- Two of these hold a PC power supply (150 wide, 86 deep, 140 high, 0.9 kg) upright behind a 25 mm stand pole, one at its bottom and one at its top. The pole may not be drilled.
- Datum: the pole's axis, at the supply's end face; x sideways, y to the rear. The supply's front is at y = 20.
- Bottom face: threaded 6-32 holes at (-69, 26), (69, 26), (69, 90) and (-45, 100); mains inlet 30 x 22 around (-30, 68).
- Top face: no threads; a 22 mm cable outlet at (-46, 56).
- Air must pass: slots at y = 50 to 86 in both faces, from x = -17 to 50 on top and from 1 to 54 below, and a 116 mm fan opening in the middle of the rear, 12 mm from either end.
- A fuse box sits on the top bracket, with screws at (12, 31) and (60, 31).
- Ten a year, indoors. One shape for both ends would help us.

One PETG print does both jobs. Below, the supply is screwed down through four holes. Above, a lip 3 mm thick and 8 mm deep drops over the supply's sides and rear with 0.3 mm of play. The lip on the lower bracket hangs idle, which is the price of a single shape.

The 124 x 52 mm window clears the inlet at one end and the cables at the other, and the air slots at both. The lip ends 4 mm short of the fan opening.

A saddle 42 mm long cups the pole, and a hose clamp draws it on. Its band runs through a slot 13 mm high and 2 mm deep in the saddle's rear face, which leaves 5.5 mm of plastic behind the pole. The supply's overhang is only 8.8 N x 63 mm = 0.56 N m. Shared between brackets 146 mm apart, that is 4 N each.

It prints with the 6 mm frame on the bed and the saddle up.

The model, in CadQuery:

```python
"""Supply bracket. A frame with a saddle for the pole. The supply is screwed onto the lower one, and the upper one's lip takes its top. z = 0 is the frame's upper face: the supply's end face lies there on the lower bracket, and at z = -6 on the upper one."""

import cadquery as cq

PLAY = 0.3
PILOT = 2.4
SPIGOT_FOOT = 82
POLE_TUBES = ((19, SPIGOT_FOOT, 300), (22, 300, 500), (25, 500, 1100))  # diameter, from, to
SUPPLY = (150, 86, 140)
SUPPLY_Y = 20
SUPPLY_SCREWS = ((-69, 6), (69, 6), (69, 70), (-45, 80))  # ATX pattern, from the supply's front face
SHELF_T, SHELF_WINDOW, SADDLE_W, SADDLE_L, SADDLE_FLARE = 6, (124, 22, 74), 22, 42, 14
SHELF_LIP = (3, 8)
BAND_W = 12
BAND_DROP = 28
FUSE_BOX_X = 36
FUSE_BOX_PITCH = 48

SADDLE_FRONT, SADDLE_BACK = 7, SUPPLY_Y - 2

(width, depth, _), (lip, lip_h) = SUPPLY, SHELF_LIP
frame_h = SHELF_T + lip_h

window = (
    cq.Workplane("XY", origin=(0, SUPPLY_Y + SHELF_WINDOW[1], -frame_h))
    .box(SHELF_WINDOW[0], SHELF_WINDOW[2] - SHELF_WINDOW[1], frame_h, centered=(True, False, False))
    .edges("|Z")
    .fillet(8)
)
pocket = cq.Workplane("XY", origin=(0, 0, -frame_h)).box(
    width + 2 * PLAY, SUPPLY_Y + depth + PLAY, lip_h, centered=(True, False, False)
)
frame = (
    cq.Workplane("XY", origin=(0, SUPPLY_Y, -frame_h))
    .box(width + 2 * (lip + PLAY), depth + lip + PLAY, frame_h, centered=(True, False, False))
    .edges("|Z")
    .fillet(3)
    .cut(window)
    .cut(pocket)
)

half, wide = SADDLE_W / 2, SADDLE_W / 2 + SADDLE_FLARE
saddle = (
    cq.Workplane("XZ", origin=(0, SADDLE_FRONT, 0))
    .polyline([
        (-wide, 0),
        (-wide, -SHELF_T),
        (-half, -SHELF_T - SADDLE_FLARE),
        (-half, -SADDLE_L),
        (half, -SADDLE_L),
        (half, -SHELF_T - SADDLE_FLARE),
        (wide, -SHELF_T),
        (wide, 0),
    ])
    .close()
    .extrude(SADDLE_FRONT - SUPPLY_Y)
)
pole = cq.Workplane("XY").circle(POLE_TUBES[2][0] / 2).extrude(-SADDLE_L)
band = cq.Workplane("XY", origin=(0, SADDLE_BACK, -BAND_DROP)).box(
    SADDLE_W, SUPPLY_Y - SADDLE_BACK, BAND_W + 1, centered=(True, False, True)
)

supply_holes = (
    cq.Workplane("XY", origin=(0, SUPPLY_Y, 0))
    .pushPoints(SUPPLY_SCREWS)
    .circle(4 / 2)
    .extrude(-SHELF_T)
)
fuse_box_holes = (
    cq.Workplane("XY", origin=(FUSE_BOX_X, SUPPLY_Y + SHELF_WINDOW[1] / 2, 0))
    .pushPoints([(-FUSE_BOX_PITCH / 2, 0), (FUSE_BOX_PITCH / 2, 0)])
    .circle(PILOT / 2)
    .extrude(-SHELF_T)
)

result = frame.union(saddle).cut(pole).cut(band).cut(supply_holes).cut(fuse_box_holes)
```
